- A round guard keeps hands off the hot middle of a machine's lid. Its front shell must lift away without disturbing a line; this rear section stays and passes the lines through.
- Datum: lid axis, lid top z 0; the rear is at 90°.
- Front shell: same round surface, its edges 0.5 mm short of the lines at 60° and 120°.
- Top plate: z 85 to 97. Its rim has radius 107.1 on lobes centred at 60° and 120°, with M3 threads at 66° and 114°, z 90.5.
- Conduit, 14 mm: its grommet needs a 17 mm hole at 97.5°, z 77.5.
- Air hose, 4 mm: its grommet needs an 8 mm hole at 82.5°, z 73.
- The lid reaches 150 °C. No load except handling.
- In full view, and wiped with isopropanol.
- 25 a year.

Dividing the guard at 60° and 120° puts each seam in the middle of a lobe of the top plate, so one lobe can hold the screws of both sheets. This section therefore covers 60°, less 0.5 mm at each edge, which leaves a 1 mm seam to the front shell.

It is stainless sheet, laser-cut flat with all its holes, then rolled and polished to a mirror. Bare 304 bears the heat from the lid and wiping, with no paint to suffer. At 0.8 mm thick it weighs about 65 g, and the curve stiffens it.

The inside radius of 107.2 mm lies 0.1 mm outside the lobes, so the plate's rim sets the shape when the screws are tightened. The sheet stands on the lid and is 95 mm high, so it laps the rim by 10 mm and the screws at z 90.5 have metal all round.

Both line holes are in this piece, about 28 mm apart, so their grommets don't touch.

CAD program (OpenSCAD, mm):

```openscad
// Drum back.

$fn = 96;

CLEAR_3 = 3.4;
SEAM_GAP = 1;
DRUM_D = 216;
DRUM_T = 0.8;
DRUM_H = 95;
DRUM_BACK_MIDDLE = 90;
DRUM_BACK_SWEEP = 60;
DRUM_BACK_SCREWS = [66, 114];
DRUM_SCREW_H = 90.5;
DRUM_GROMMETS = [  // angle, high, hole
    [97.5, 77.5, 17],  // Conduit grommet
    [82.5, 73, 8],     // Hose grommet
];

// Places on an upright cylinder, with z pointing outward and x down.
module around(radius, z, angles) {
    for (a = angles)
        rotate([0, 0, a])
            translate([radius, 0, z])
                rotate([0, 90, 0])
                    children();
}

module disc(d, z0, z1) {
    translate([0, 0, z0])
        cylinder(d = d, h = z1 - z0);
}

// An arc of the drum's wall, which is screwed to the top plate at both seams.
module drum_sheet(middle, sweep, screws) {
    arc = sweep - 2 * SEAM_GAP / (DRUM_D - DRUM_T) * 180 / PI;
    difference() {
        rotate([0, 0, middle - arc / 2])
            rotate_extrude(angle = arc, $fn = 360)
                translate([DRUM_D / 2 - DRUM_T, 0])
                    square([DRUM_T, DRUM_H]);
        around(DRUM_D / 2, DRUM_SCREW_H, screws)
            disc(CLEAR_3, -5, 1);
    }
}

// Carries the grommets, and stays when the drum is lifted off
difference() {
    drum_sheet(DRUM_BACK_MIDDLE, DRUM_BACK_SWEEP, DRUM_BACK_SCREWS);
    for (grommet = DRUM_GROMMETS)
        around(DRUM_D / 2, grommet[1], [grommet[0]])
            disc(grommet[2], -5, 1);
}
```
